- With this part a storekeeper sets the film tension on a pallet wrapper, by bare hand.
- It turns on a standing upright sleeve, thread M20 × 1.5, and presses down on a coil spring.
- Spring: outside Ø36 mm, inside Ø26 mm, rate 30.5 N/mm. The setting range squeezes it by 2 to 14 mm, for 20 to 145 N in the film.
- Datum: the spring's upper end at the loosest setting. The sleeve's Ø28 mm head begins 14 mm above it.
- The spring's end must stay centred on the sleeve.
- Greatest spring force while it is turned: 427 N.
- Surroundings: dry, with film dust.
- 400 are needed a year.

Turning the nut at full squeeze takes about 1.8 Nm, with friction of 0.15 at thread and spring. On a Ø40 mm rim that is some 45 N at each of two fingertips, so the rim is knurled and needs no spanner. It also covers the Ø36 spring.

The body is 14 mm tall. At the loosest setting it just meets the sleeve's head, which ends the adjustment before the spring comes free. One turn moves 1.5 mm and changes the spring force by 46 N, or the film's tension by about 15.6 N. The whole range is eight turns.

Below the rim a Ø25 mm collar reaches 3 mm into the spring and centres it with 0.5 mm of play all round. A 1.5 mm chamfer leads it in.

Everything is round, so the nut is turned, knurled and tapped from free-cutting bar, then blackened.

The model, in CadQuery:

```python
"""Brake nut. The thread is drawn as a plain bore and the rim without its knurl; both must be cut."""

import cadquery as cq

CENTRING_D = 25
CENTRING_L = 3
NUT_D = 40
NUT_L = 14

nut = (
    cq.Workplane("XY")
    .circle(NUT_D / 2)
    .extrude(NUT_L)
    .edges("%CIRCLE")
    .chamfer(1)
    .faces("<Z")
    .workplane()
    .circle(CENTRING_D / 2)
    .extrude(CENTRING_L)
    .faces("<Z")
    .edges()
    .chamfer(1.5)
    .faces("<Z")
    .workplane()
    .hole(20)
)

result = nut
```
